- Job: a cover that hides two screw ends and a steel plate in the front of a drawing compass's plastic head. It carries no load.
- Datum: the floor of a round recess in the head's front face, 14.7 mm across and 0.4 mm deep.
- Two openings run back from the recess, one above and one below its centre. At its narrowest each is 2.0 mm wide and reaches from 5.0 to 6.8 mm from the centre.
- Each opening has a catch face 10.6 mm behind the datum, facing backward, at its outer side. Behind it the opening widens to 7.4 mm from the centre. The head's rear face is 13.0 mm behind the datum.
- The screw ends stay 0.2 mm below the datum.
- Fitted by hand from the front, without tools or glue.
- Indoor use, handled daily.
- Moulds here may have one side action.
- 200,000 a year.

The only hold on offer is the pair of catch faces far behind the recess, so the cover gets two long snap arms. I mould it in ABS in one piece, with a slide for the barbs.

The disc is 14.5 mm across, 0.1 mm clear all round. It is 0.9 mm thick at the rim and crowned by 0.6 mm. Its underside is flat on the recess floor, above the screw ends.

The arms are 1.8 mm wide at the root and taper from 1.25 mm thick there to about 1.05 mm. Their barbs stand out to 7.2 mm from the centre, so each arm bends 0.4 mm to pass the 6.8 mm edge. Over 10.6 mm that strains the root by 1.5 × 1.25 × 0.4/10.6² ≈ 0.7 %, easy for ABS. The ledges slope by 10°, which pulls the disc down on its seat. That slope and the slender arms also make the hold light, so it should be tried on first samples.

The model, in FreeCAD:

```python
"""Disc."""

from math import asin, cos, radians, sin, tan

import FreeCAD as App
import Part
from FreeCAD import Vector

SLIDE_DRAFT = 0.6
RUN = 0.2
HOOK_T, HOOK_W, BARB, BARB_L, LEDGE_SLOPE = 1.1, 1.8, 0.5, 1.3, 10
DISC_D, DISC_CROWN = 14.5, 0.6
DISC_T = 0.9
DISC_HOOK_AT = 6.7
DISC_HOOK_L = 10.6
DISC_HOOK_T = 1.25


def hooks(at, length, root):
    """Two snap arms that hang from z = 0, with their barbs outward from x = -at and at; the sloping ledges pull the piece home."""
    ledge = lambda x: (at + x, -length - (x - RUN) * tan(radians(LEDGE_SLOPE)))
    tip = -length - BARB_L
    tip_w = HOOK_W + 2 * tip * tan(radians(SLIDE_DRAFT))
    profile = [(at - root - 0.3, 0), (at - root, -0.4), (at - HOOK_T + 0.06, tip), (at, tip), (at + BARB, -length - 0.3), ledge(BARB), ledge(0), (at, -0.4), (at + 0.15, 0)]
    points = [Vector(x, -HOOK_W, z) for x, z in profile]
    arm = Part.Face(Part.makePolygon(points + points[:1])).extrude(Vector(0, 2 * HOOK_W, 0))

    points = [Vector(0, y, z) for y, z in [(-HOOK_W / 2, 0), (-tip_w / 2, tip), (tip_w / 2, tip), (HOOK_W / 2, 0)]]
    draft = Part.Face(Part.makePolygon(points + points[:1])).extrude(Vector(2 * at, 0, 0))

    arm = arm.common(draft)
    return [arm, arm.mirror(Vector(0, 0, 0), Vector(1, 0, 0))]


rim_r = DISC_D / 2 - 0.05
crown_r = (rim_r**2 + DISC_CROWN**2) / (2 * DISC_CROWN)
half = asin(rim_r / crown_r) / 2

top = Vector(0, 0, DISC_T + DISC_CROWN)
rim = Vector(rim_r, 0, DISC_T)
sides = Part.makePolygon([top, Vector(0, 0, 0), Vector(DISC_D / 2, 0, 0), rim])
crown = Part.Arc(
    rim,
    Vector(crown_r * sin(half), 0, DISC_T + DISC_CROWN - crown_r * (1 - cos(half))),
    top,
).toShape()

disc = Part.Face(Part.Wire(sides.Edges + [crown])).revolve(Vector(0, 0, 0), Vector(0, 0, 1), 360)
disc = disc.fuse(hooks(DISC_HOOK_AT, DISC_HOOK_L, DISC_HOOK_T))

result = disc
Part.show(result)
```
